This part is the seat on which a robot arm is bolted to its pedestal. All positions are from its centre, and heights from the seat.

- The robot's foot is 304 mm square, with four M16 screws on a 260 mm square. They reach 40 mm below the seat.
- Two 10 mm dowels at x 0, y ±138 locate the foot. They stand 10 mm proud.
- The foot has a round recess, 250 mm across. Inside a 220 mm circle it is free to 5 mm above the seat.
- Below, a 220 x 8 mm steel tube is joined on for good, its end 22 mm under the seat.
- A machining fixture uses six M6 screws on a 186 mm circle.
- Emergency stops bring 2 kN m of overturning moment, and a crash up to three times that.
- Spatter and dust; 300 a year.

The seat must be flat after the tube is joined, and welding pulls plates out of true. So I cut the blank from 25 mm S235 by laser, weld it, and only then face it to 22 mm.

Only the outer part, where the foot stands, is faced. Inside 216 mm the plate keeps its full 25 mm. That island stands 3 mm high in the foot's recess, where 5 mm are free, and saves milling.

The M16 holes are tapped right through, because the screws come out below. With 22 mm of thread one screw alone carries the worst pull, over a corner, with ease: 2,000/(0.26 x √2) = 5.4 kN, and 16 kN in a crash. The dowel holes are reamed 14 mm deep and 0.02 under size, to hold the dowels by a press fit. The outline is 304 mm square like the foot, with 22 mm corners. A 160 mm opening in the middle leaves a land for the fixture's six holes.

CAD program (CadQuery, mm):

```python
"""Top plate. z = 0 is its underside, and the seat lies at z = 22."""

import math
import cadquery as cq

CLEAR = {6: 6.6}
STOCK = 3  # machining stock
DOWEL_PRESS = 0.02

TOP_PLATE = 22
FOOT = 304
FOOT_CORNER = 22
FOOT_SQUARE = 260
FOOT_DOWELS = [(0, -138), (0, 138)]
TOP_PLATE_ISLAND = 216  # left unfaced, under the base's recess
BORE = 160
FIXTURE_PCD = 186

DOWEL = 10 - DOWEL_PRESS
DOWEL_DEPTH = 14
DOWEL_DRILL, DOWEL_DRILL_DEPTH = 9.8, 15.5
DRILL_POINT = 140

# the robot's seat, with the island standing over it
top = (
    cq.Workplane("XY")
    .box(FOOT, FOOT, TOP_PLATE, centered=(True, True, False))
    .edges("|Z")
    .fillet(FOOT_CORNER)
    .union(cq.Workplane("XY").circle(TOP_PLATE_ISLAND / 2).extrude(TOP_PLATE + STOCK))
)

top = (
    top.faces("<Z")
    .workplane(origin=(0, 0, 0))
    .hole(BORE)
    .polarArray(FIXTURE_PCD / 2, 0, 360, 6)
    .hole(CLEAR[6])  # for the fixture's screws
    .rarray(FOOT_SQUARE, FOOT_SQUARE, 2, 2)
    .hole(16)  # M16 threads
)

# reamed dowel holes, each with the drill's run-out and point
tip = DOWEL_DRILL_DEPTH + DOWEL_DRILL / 2 / math.tan(math.radians(DRILL_POINT / 2))
dowel_hole = (
    cq.Workplane("XZ")
    .polyline([
        (0, 0),
        (DOWEL / 2, 0),
        (DOWEL / 2, -DOWEL_DEPTH),
        (DOWEL_DRILL / 2, -DOWEL_DEPTH),
        (DOWEL_DRILL / 2, -DOWEL_DRILL_DEPTH),
        (0, -tip),
    ])
    .close()
    .revolve(360, (0, 0), (0, 1))
)
for x, y in FOOT_DOWELS:
    top = top.cut(dowel_hole.translate((x, y, TOP_PLATE)))

result = top
```
